- Holds one end of a track's drive axle against the inside of a steel side plate.
- Datum: the housing's seating face at the plate; axle centre.
- Side plate: 5 mm thick. A 28.2 mm slot, open at one end, leads to a 41.2 mm hole round the axle. The housing must travel along this slot with the axle and seat at its end.
- The plate reaches only 41 mm from the axle toward the slot's mouth and below.
- Four M6 screws come through the plate on a 46 mm square.
- Bearing: 6205 (25 × 52 × 15), outer face 4 mm inside the datum. Its outer ring must be held both ways. The axle's circlip (DIN 471, 25 mm) lies against the inner ring on the plate's side, and needs a 34.2 mm opening to go on.
- Radial load: up to 5.9 kN, mostly upward.
- Wet, muddy surroundings.
- 120 a year.

The part is round except where it enters the plate, so it is turned from 6061-T6 bar and the boss milled afterwards. Aluminium machines fast and doesn't rust in wet soil.

The boss is a tongue 28 mm wide and 4.5 mm high. It slides along the slot, and its 20.5 mm radius end seats in the round hole. It locates the axle and backs up the friction of the screws.

The bearing is pressed into a 51.98 mm bore, between a 4 mm lip and a circlip groove. The lip is relieved by 0.5 mm inside 44 mm diameter, so it touches only the outer ring.

An outside diameter of 78 mm stays within the plate's 41 mm reach. It leaves 3.5 mm outside the M6 threads and 2 mm between them and the groove. The body is 24 mm deep and tapped right through.

The model, in CadQuery:

```python
"""Bearing housing."""

import cadquery as cq

AXLE_BEARING = (25, 52, 15)  # 6205-2RS: 7.8 kN static, against 5.9 kN on the outer one at peak torque
CARRIER_SEAT = AXLE_BEARING[1] - 0.02
CARRIER_D, CARRIER_SQUARE = 78, 46
CARRIER_T, CARRIER_LIP, CARRIER_LIP_D, CARRIER_RELIEF_D, CARRIER_LEAD = 24, 4, 35, 44, 2
CARRIER_CLIP_D = 55
CARRIER_GROOVE = 2.15
TONGUE_W = 28
TONGUE_H = 4.5
TONGUE_R = 20.5
TONGUE_D = 72


def turned(profile):
    """A solid of revolution about z from (diameter, z) corners."""
    return (
        cq.Workplane("XZ")
        .polyline([(d / 2, z) for d, z in profile])
        .close()
        .revolve(360, (0, 0), (0, 1))
    )


def make_bearing_housing():
    bore, groove = CARRIER_SEAT, CARRIER_LIP + AXLE_BEARING[2]
    # z = 0 faces the side plate
    tongue = (
        cq.Workplane("XY")
        .circle(TONGUE_R)
        .extrude(-TONGUE_H)
        .union(cq.Workplane("XY").center(-TONGUE_D / 2, 0).rect(TONGUE_D, TONGUE_W).extrude(-TONGUE_H))
        .intersect(cq.Workplane("XY").rect(2 * TONGUE_D, TONGUE_W).extrude(-TONGUE_H))
        .intersect(cq.Workplane("XY").circle(TONGUE_D / 2).circle(CARRIER_LIP_D / 2).extrude(-TONGUE_H))
    )
    carrier = turned([
        (CARRIER_LIP_D, 0), (CARRIER_D - 2 * CARRIER_LEAD, 0), (CARRIER_D, CARRIER_LEAD), (CARRIER_D, CARRIER_T - 1), (CARRIER_D - 2, CARRIER_T),
        (bore + 2, CARRIER_T), (bore, CARRIER_T - 1), (bore, groove + CARRIER_GROOVE), (CARRIER_CLIP_D, groove + CARRIER_GROOVE), (CARRIER_CLIP_D, groove),
        (bore, groove), (bore, CARRIER_LIP), (CARRIER_RELIEF_D, CARRIER_LIP), (CARRIER_RELIEF_D, CARRIER_LIP - 0.5), (CARRIER_LIP_D, CARRIER_LIP - 0.5),
    ])
    holes = (
        cq.Workplane("XY")
        .rarray(CARRIER_SQUARE, CARRIER_SQUARE, 2, 2)
        .circle(6 / 2)
        .extrude(CARRIER_T)
    )  # M6
    return carrier.union(tongue).cut(holes)


result = make_bearing_housing()
```
